- Closes a quadcopter's front arm from below, holds motor and lower rotor bush, and is the landing foot.
- Datum: rotor axis and arm underside, heights up; "in" means toward the body.
- Arm: round pod, 16.8 mm bore, open below. Its channel's half width is 4.75 up to 31 in, 3.85 at 59 in, 2.3 at 64.4 in. Socket 3.8 × 1.76, 46 in, from height 1.0, 2.9 deep. Screw holes for 1.4 × 5 at 9.6 in, ±7.1.
- Motor: 8.5 × 20 can, axis 8.55 in, from height 2 to −18. The gears need that distance kept. It loses about 1.6 W as heat, on days up to 35 °C.
- Bush: 3 × 2.5, flange 4 × 0.4 with its face at 0.6, body downward; in line with another in the arm.
- Gear wheel's teeth turn above 2.4.
- Two 0.6 leads run from the motor's lower end to the channel.
- Ground at −21.05.
- 400,000 a year; moulds have no sliding cores.

Two things must stay true here: the bush in line with its partner, and the motor at 8.55 mm. A spigot of 16.84 mm, 0.04 tight in the pod, does the first. It runs round three quarters of the pod and leaves the motor's side open. The peg 46 mm in is 1.8 mm wide in a 1.76 mm socket and free lengthwise, so it doesn't fight the spigot.

The motor stands in a cup with walls of about 1.1 mm. Three ribs along it are 0.09 mm tight on the can and set its axis. Between them two windows open about half the circumference for cooling. Each window is cut partly from below and partly from above, along a cone, so the mould still opens straight.

ABS suits the thin walls, though the warm can needs testing. A duct 2.6 mm wide beside the cup takes the leads up. The cup's closed end tapers down to the ground as the foot, with a 1.5 mm drain hole.

The model, in build123d:

```python
"""Front pod cover."""

import math
from functools import cache
from build123d import *

THIN = 1.0
DRAFT, CORE_DRAFT = 1.0, 0.6
CLEAR_D = 1.7
BUSH_GRIP = 0.07
MOTOR_GRIP = 0.09
SPIGOT_GRIP = 0.04
UP = [0, 0, 1]
SPLIT = 21  # height above the ground of the seat that the front arm lies on
ARM_L = 71
ARM_HALF = 5.75
ARM_LIFT = 0.05
FLANKS = [(3.7, 3.45), (6.6, 3.45), (12, 1.9), (40, THIN)]  # the arm's flanks: x from its hinge, which is ARM_L in from the rotor axis, and thickness
PEG_AT = 25
PEG_SIZE = (3, 1.8)
POD_R = 9.4
POD_BOSS_D = 5.6
LUG_AT = (-9.6, 7.1)
LUG_R = 1.9
MODULE = 0.3
PINION_TEETH = 9
GEAR_TEETH = 48
CENTRES = MODULE * (PINION_TEETH + GEAR_TEETH) / 2
MOTOR_D = 8.5
MOTOR_L = 20
MOTOR_TOP = 2
BUSH_D, BUSH_L, BUSH_FLANGE = 3, 2.5, (4, 0.4)
LOWER_BUSH = 0.6
DUCT_END, DUCT_HALF, DRAIN_D = 15.2, 1.1, 1.5
VENT_ANGLES, VENT_R, MOTOR_RIBS = (36, 124), (4.2, 5.25), (0, 137, -137)  # a window in each side of the motor's cup; radius at its foot and head


def turned(x, y, angle):
    a = math.radians(angle)
    return x * math.cos(a) - y * math.sin(a), x * math.sin(a) + y * math.cos(a)


def rectangle(x0, x1, y0, y1, radius=0):
    return [(x0, y0, radius), (x1, y0, radius), (x1, y1, radius), (x0, y1, radius)]


def centred(length, width, radius=0):
    return rectangle(-length / 2, length / 2, -width / 2, width / 2, radius)


def neighbours(corners):
    """Each corner with its radius and the directions toward the corners before and after it."""
    points = [Vector(*c[:2]) for c in corners]
    return [(p, c[2] if len(c) > 2 else 0, (points[k - 1] - p).normalized(), (points[(k + 1) % len(points)] - p).normalized()) for k, (p, c) in enumerate(zip(points, corners))]


def winding(corners):
    return 1 if sum(a[0] * b[1] - a[1] * b[0] for a, b in zip(corners, [*corners[1:], corners[0]])) > 0 else -1


def inset(corners, by):
    """The same outline, so much further in."""
    hand, moved = winding(corners), []
    for p, radius, back, on in neighbours(corners):
        n0, n1 = Vector(back.Y, -back.X) * hand, Vector(-on.Y, on.X) * hand
        q = p + (n0 + n1) * (by / (1 + n0.dot(n1)))
        moved.append((q.X, q.Y, radius and max(radius - by * math.copysign(1, on.cross(back).Z * hand), 0.3)))
    return moved


def outline(corners, z=0):
    """A level face through corners (x, y) or (x, y, radius)."""
    turns = []
    for p, radius, back, on in neighbours(corners[::winding(corners)]):
        p, half = p + (0, 0, z), math.acos(back.dot(on)) / 2
        run = radius / math.tan(half)
        turns.append((p + back * run, p + (back + on).normalized() * (radius / math.sin(half) - radius), p + on * run, radius))
    edges = []
    for (a, middle, b, radius), following in zip(turns, [*turns[1:], turns[0]]):
        edges += ([Edge.make_three_point_arc(a, middle, b)] if radius else []) + [Edge.make_line(b, following[0])]
    return Face(Wire(edges))


def block(corners, z0, z1, draft=0, mode=Mode.ADD):
    """An extrusion that has the outline at z0 and narrows toward z1."""
    face, way = outline(corners), (0, 0, abs(z1 - z0))
    solid = Solid.extrude_taper(face, way, draft) if draft else Solid.extrude(face, way)
    add(Pos(0, 0, z0) * (solid if z1 > z0 else solid.mirror(Plane.XY)), mode=mode)


def boss(at, d, z0, z1, draft=0, mode=Mode.ADD):
    """A round boss or hole that is d across at z0 and narrows toward z1."""
    plane, h = Plane((*at, z0), x_dir=(0.6, 0.8, 0), z_dir=(0, 0, z1 - z0)), abs(z1 - z0)
    add(Solid.make_cone(d / 2, d / 2 - h * math.tan(math.radians(draft)), h, plane) if draft else Solid.make_cylinder(d / 2, h, plane), mode=mode)


def hole(at, d, z0, z1, lead_in=0):
    """A cored hole from z0 to z1, with a chamfer at its mouth."""
    boss(at, d, z0, z1, mode=Mode.SUBTRACT)
    if lead_in:
        boss(at, d + 2 * lead_in, z0, z0 + math.copysign(1.2 * lead_in, z1 - z0), 45, Mode.SUBTRACT)


def gripping_hole(at, across_flats, z0, z1, lead_in):
    """The six-sided seat of a round part; only its flats are tight."""
    corner = across_flats / math.sqrt(3)
    block([(at[0] + x, at[1] + y) for x, y in (turned(corner, 0, 60 * k) for k in range(6))], z0, z1, mode=Mode.SUBTRACT)
    boss(at, across_flats + 2 * lead_in, z0, z0 + math.copysign(1.2 * lead_in, z1 - z0), 45, Mode.SUBTRACT)


def across(profile, half, mode=Mode.ADD, plane=Plane.YZ):
    """A side profile, extruded to both sides."""
    add(Solid.extrude(plane.offset(-half) * outline(profile), plane.z_dir * 2 * half), mode=mode)


def channel_plan(flanks, end, play=0):
    """The room between an arm's flanks."""
    half = [(x, ARM_HALF - wall - play) for x, wall in (*flanks, (end, THIN))]
    return half + [(x, -y) for x, y in reversed(half)]


def lug_plan(x):
    """The two screw lugs beside the motor, for a rotor axis at x."""
    u, v = LUG_AT
    half = [(x - 2, POD_R - 0.6, 0), (x + u - LUG_R, v + LUG_R, LUG_R - 0.1), (x + u - LUG_R - 0.6, ARM_HALF - 1, 0)]
    return half + [(a, -b, r) for a, b, r in reversed(half)]


@cache
def motor_vents():
    """The windows that lay half of the motor's can open to the downwash: their outer part, open downward, and their inner part, open to the gear room.."""
    motor, seat, knee = (-CENTRES, 0), MOTOR_TOP - MOTOR_L, -SPLIT - ARM_LIFT
    foot, head = VENT_R
    wedges = [[(x - CENTRES, side * y) for x, y in (turned(r, 0, angle) for r, angle in ((2, VENT_ANGLES[0]), (9, VENT_ANGLES[0]), (9, VENT_ANGLES[1]), (2, VENT_ANGLES[1])))] for side in (1, -1)]
    with BuildPart() as cone:
        with BuildSketch(Plane.XZ.shift_origin((*motor, 0))):
            add(outline([(0, knee - 1), (foot - 0.07, knee - 1), (foot, seat), (head, -THIN), (head + 0.03, 0.5), (0, 0.5)]))
        revolve(axis=Axis((*motor, 0), UP))
    with BuildPart() as outer:
        for wedge in wedges:
            block(inset(wedge, -0.1), knee - 0.5, -THIN, CORE_DRAFT)
        add(cone.part, mode=Mode.SUBTRACT)
    with BuildPart() as inner:
        for wedge in wedges:
            block(inset(wedge, -0.1), 0.2, seat, CORE_DRAFT)
        add(cone.part, mode=Mode.INTERSECT)
    return outer.part, inner.part


height = SPLIT

motor, seat = (-CENTRES, 0), MOTOR_TOP - MOTOR_L
knee, sole = -SPLIT - ARM_LIFT, -height - ARM_LIFT
peg, spigot = [(x + PEG_AT - ARM_L, y) for x, y, _ in centred(*PEG_SIZE)], 2 * (POD_R - THIN) + SPIGOT_GRIP
with BuildPart() as lip:  # a tight spigot round three quarters of the pod sets the two bushes in line
    boss((0, 0), spigot, 0, 1.3, DRAFT)
    boss((0, 0), spigot - 2.6 * math.tan(math.radians(DRAFT)), 1.3, 1.7, 35)
    hole((0, 0), spigot - 2 * THIN, -1, 2)
    block(rectangle(-2 * POD_R, -5.5, -POD_R, POD_R), -1, 2, mode=Mode.SUBTRACT)
with BuildPart() as cup:  # three crush ribs hold the motor at its distance from the rotor shaft
    boss(motor, MOTOR_D + 0.04 - 2 * seat * math.tan(math.radians(CORE_DRAFT)), 0, seat, CORE_DRAFT)
    tip = (MOTOR_D - MOTOR_GRIP) / 2
    for angle in MOTOR_RIBS:
        across([(tip, seat - 1), (tip + 1, seat - 1), (tip + 1, 0.2), (tip, -0.8)], 0.35, Mode.SUBTRACT, Plane((*motor, 0), x_dir=(*turned(1, 0, angle), 0), z_dir=(*turned(0, -1, angle), 0)))
with BuildPart() as cover:
    boss((0, 0), 2 * POD_R, 0, -THIN)
    block(lug_plan(0), 0, -THIN)
    block(rectangle(-DUCT_END - 4, -5, -ARM_HALF, ARM_HALF), 0, -THIN)
    block([(x - ARM_L, y) for x, y in channel_plan(FLANKS[1:], ARM_L - DUCT_END - 2, 0.2)], 0, THIN)
    block(peg, THIN, THIN + 2.2)
    block(peg, THIN + 2.2, THIN + 2.5, 40)
    add(lip.part)
    # Motor cup, duct for the leads, and leg
    boss(motor, MOTOR_D + 2.8, -0.5, seat - THIN, DRAFT)
    boss(motor, MOTOR_D + 1.8, seat - THIN, knee, 20)
    block(rectangle(-DUCT_END - 1.35, -CENTRES, -DUCT_HALF - 1.35, DUCT_HALF + 1.35, 1.7), -0.5, knee, DRAFT)
    if height > SPLIT:
        boss(motor, MOTOR_D - 0.3, knee, sole, 6)
    block(rectangle(-5.5, POD_BOSS_D / 2, -POD_BOSS_D / 2, POD_BOSS_D / 2, 2.6), -0.5, LOWER_BUSH - BUSH_L - 1.4, DRAFT)
    boss((0, 0), POD_BOSS_D, -0.5, LOWER_BUSH - BUSH_FLANGE[1])
    gripping_hole((0, 0), BUSH_D - BUSH_GRIP, LOWER_BUSH - BUSH_FLANGE[1], LOWER_BUSH - BUSH_L - 0.4, 0.3)
    add(cup.part, mode=Mode.SUBTRACT)
    for vent in motor_vents():
        add(vent, mode=Mode.SUBTRACT)
    hole(motor, DRAIN_D, sole - 0.1, sole + THIN + 0.1)
    boss(motor, MOTOR_D - 2.1, seat + 0.1, sole + THIN, 5.8, Mode.SUBTRACT)
    block(rectangle(-DUCT_END - 0.2, -CENTRES, -DUCT_HALF - 0.2, DUCT_HALF + 0.2, 0.8), 0.1, knee + THIN, CORE_DRAFT, Mode.SUBTRACT)
    for side in (1, -1):
        hole((LUG_AT[0], side * LUG_AT[1]), CLEAR_D, 0.1, -THIN - 0.1)

result = cover.part
```
